Design the plate that joins a lifter's rotation spindle to its tilt bracket. 150 a year, outdoors.

Datum: spindle axis, x right, y up, seen from the front.
- The spindle, 50 mm with a 64 × 8 mm head, is pressed in from the front and welded. The head must not stand proud.
- Two 12 mm bracket plates stand on the front, their outer faces at x = ±55. Each has tenons at y = −50 to −25 and 30 to 55.
- A 15 mm damper lug stands at x = −69, with a tenon at y = −15 to 20.
- A bronze latch guide, 28 mm, is pressed in at (0, −72).
- An M5 screw at (0, −42) pegs a wear plate behind.
- The rim carries a V-ring for a 200 mm shaft and turns in a 204 mm opening.

The bracket brings a moment of 1,160 N·m. All tenons are welded from both sides.

Plates and spindle are all welded here, so the disc is S355, laser-cut with its slots and then bored. Its diameter is 200 mm for the V-ring, which leaves 2 mm all round in the opening.

It is 20 mm thick. If the whole 1,160 N·m crossed the middle, where the spindle's head and the lug's slot leave 120 mm of metal, the stress would be 1,160,000/(120 × 20²/6) = 145 MPa. The thickness also leaves 12 mm of bore under the 8 mm counterbore, so the head bears on solid metal and lies flush.

The bracket slots are 14.4 mm wide for 12 mm plates. Each plate lies against the outer edge, and weld fills the rest. The lug's slot has 0.4 mm of play. The guide's seat is bored after welding, when it can no longer be pulled out of place, and has a 0.5 mm lead-in. The peg hole is tapped M5.

The part in CadQuery (millimetres):

```python
"""Hub disc."""

import cadquery as cq

EDGE = 0.5  # lead-in of the bores for spindle and guide
GAP = 0.4  # play of a welded piece in its hole
SPINDLE = 50
SPINDLE_HEAD, SPINDLE_HEAD_H = 64, 8  # sunk in the disc, it carries the frame even without its weld
PEG_V = -42
DISC, DISC_T = 200, 20
CHEEK_X = 43
CHEEK_T = 12
CHEEK_TENONS = ((-50, -25), (30, 55))
LUG_TENONS = ((-15, 20),)
INDEX_R = 72
GUIDE = 28
DAMPER_X = -69
ROD_LUG_T = 15
SLOT_LEAST = 14  # the cheeks lie against their slots' outer edges, and the weld fills the rest
DISC_SLOTS = [*[(sx * (CHEEK_X + CHEEK_T - SLOT_LEAST / 2), SLOT_LEAST, *ends) for sx in (1, -1) for ends in CHEEK_TENONS],
              *[(DAMPER_X, ROD_LUG_T, *ends) for ends in LUG_TENONS]]

profile = cq.Workplane("XY").circle(DISC / 2)
for x, width, start, stop in DISC_SLOTS:
    profile = profile.moveTo(x, (start + stop) / 2).rect(width + GAP, stop - start + GAP)

disc = (
    profile.extrude(DISC_T)
    .faces(">Z").workplane(origin=(0, 0, DISC_T))
    .cboreHole(SPINDLE, SPINDLE_HEAD + GAP, SPINDLE_HEAD_H)
    .pushPoints([(0, -INDEX_R)]).hole(GUIDE)
    .pushPoints([(0, PEG_V)]).hole(5)
)

for bore in (GUIDE, SPINDLE):
    disc = (
        disc.edges("%CIRCLE")
        .filter(lambda e: abs(e.radius() - bore / 2) < 1e-3)
        .edges(">Z")
        .chamfer(EDGE)
    )

result = disc
```
